Five mains semiconductors in a server power module share one heat sink. Datum: device side x 0, front end y 0, board's top z 0; mm.
- Devices press on x 0 through an insulating pad. M3 screws at z 19.65, y 8.5, 25, 39, 53 and 72.5 reach 4.2 to 7.9 past the pad.
- Losses in that order: 6, 6, 5, 15 and 17 W.
- Air flows along y at up to 40 °C. Keep the sink near 100 °C.
- Two M3 screws come up through the board at x 9.55, y 8 and 75.
- Keep 2 clear above the board from x 0 to 6, for solder pads.
- Room: x to 13.4, y to 85, z to 31.9. The sink is live at mains potential, so touch nothing at those limits.
- 100,000 a year.

The section is the same all along the airflow, so it is an aluminium 6063-T6 extrusion, sawn to 83 mm, then drilled and tapped.

A spine 4.5 mm thick carries the devices and spreads the heat of the two hot ones. Eight fins, 1.0 mm thick and 7.9 mm long, stand at a pitch of 2.9 mm. Their faces give 8 × 2 × 7.9 × 83 = 10,500 mm² for 49 W. Whether that holds 100 °C is to be tested with the real airflow.

The fins form two banks with a 3.3 mm gap at the screws' height. The longer screws run out of the spine into this gap, so one screw length serves all five devices.

A foot 4.6 mm high takes the two board screws at the far side. The rest stands 2.6 mm above the board, clear of the solder pads. The fins end at x 12.4 and the top at z 31, inside the limits.

The model, in CadQuery:

```python
"""Heat sink. Its device side, the brief's x 0, lies at x 21.3 here; y and z are the brief's."""

import cadquery as cq

M3 = 3
PCB_T = 1.6
POSTS = [(x, 4.7) for x in (-3.8, 3, 13.3, 21.6)]
CARD_X = -32.6
CARD_Y = 24.3
SINK_X, SINK_Y, SINK_L, SINK_H, SPINE, FIN_TIP = 21.3, 61.5, 83, 31, 4.5, 33.7
FIN_T, FIN_PITCH, FINS, FOOT_X, FOOT_H, SINK_CLEAR = 1, 2.9, 4, 28, 4.6, 2.6  # fins in each of two banks
BANK_H, BANK_GAP = (FINS - 1) * FIN_PITCH + FIN_T, 3.3
DEVICE_Z, INSULATOR_T = SINK_H - BANK_H - BANK_GAP / 2, 0.3  # the screws' holes run out between the banks
CLAMPED = {"Switch": 5, "Boost MOSFET": 5, "Bridge": 3.5, "Boost diode": 1.3}  # thickness under the screw: TO-247, GBU, TO-220
SINK_SCREWS = [((FOOT_X + FIN_TIP) / 2, y) for y in (SINK_Y + 8, SINK_Y + SINK_L - 8)]
DEVICE_X = SINK_X - INSULATOR_T
MOUNTED = {  # reference: piece, x, y
    "T1": ("Main transformer", 9.5, 47.5), "T2": ("Standby transformer", -24.2, 48.2), "T3": ("Gate transformer", 5.1, 91.7),
    "L1": ("Filter choke", -12, 143), "L2": ("Filter choke", 7.5, 143), "L3": ("Boost choke", 4.3, 114.5), "L4": ("Resonant choke", 5.1, 74),
    "L5": ("Output choke", 4.2, 28.3), "C1": ("Bulk capacitor", -19.6, 115.5), "F1": ("Fuse", -28.3, 138.5),
    "Q1": ("Boost MOSFET", DEVICE_X, 114.5), "Q2": ("Switch", DEVICE_X, 86.5), "Q3": ("Switch", DEVICE_X, 70),
    "D1": ("Bridge", DEVICE_X, 134), "D2": ("Boost diode", DEVICE_X, 100.5),
    "HS1": ("Rectifier bar", 15.5, 30.5), "HS2": ("Rectifier bar", 28, 30.5),
    **{f"P{i}": ("Power post", *at) for i, at in enumerate(POSTS, 1)},
    "J2": ("Stacking header", -17.6, 4.7),
    "J3": ("Card header", CARD_X + PCB_T, CARD_Y),
}
ON_SINK = [(piece, y) for piece, _, y in MOUNTED.values() if piece in CLAMPED]
DEVICE_Y = [y for _, y in ON_SINK]

# The outline runs down the fins from the top, then round the foot
tops = [top - i * FIN_PITCH for top in (SINK_H, DEVICE_Z - BANK_GAP / 2) for i in range(FINS)]
outline = [(SINK_X, SINK_H), (FIN_TIP, SINK_H)]
for top, below in zip(tops, tops[1:] + [FOOT_H]):
    outline += [
        (FIN_TIP, top - FIN_T),
        (SINK_X + SPINE, top - FIN_T),
        (SINK_X + SPINE, below),
        (FIN_TIP, below),
    ]
outline += [(FIN_TIP, 0), (FOOT_X, 0), (FOOT_X, SINK_CLEAR), (SINK_X, SINK_CLEAR)]  # it stands clear of the devices' pads

sink = cq.Workplane("XZ").polyline(outline).close().extrude(-SINK_L).edges("|Y").fillet(0.4)

device_holes = (
    cq.Workplane("YZ", origin=(SINK_X, 0, 0))
    .pushPoints([(y - SINK_Y, DEVICE_Z) for y in DEVICE_Y])
    .circle(M3 / 2)
    .extrude(SPINE + 0.6)
)
foot_holes = (
    cq.Workplane("XY")
    .pushPoints([(x, y - SINK_Y) for x, y in SINK_SCREWS])
    .circle(M3 / 2)
    .extrude(FOOT_H + 0.1)
)

result = sink.cut(device_holes).cut(foot_holes)
```
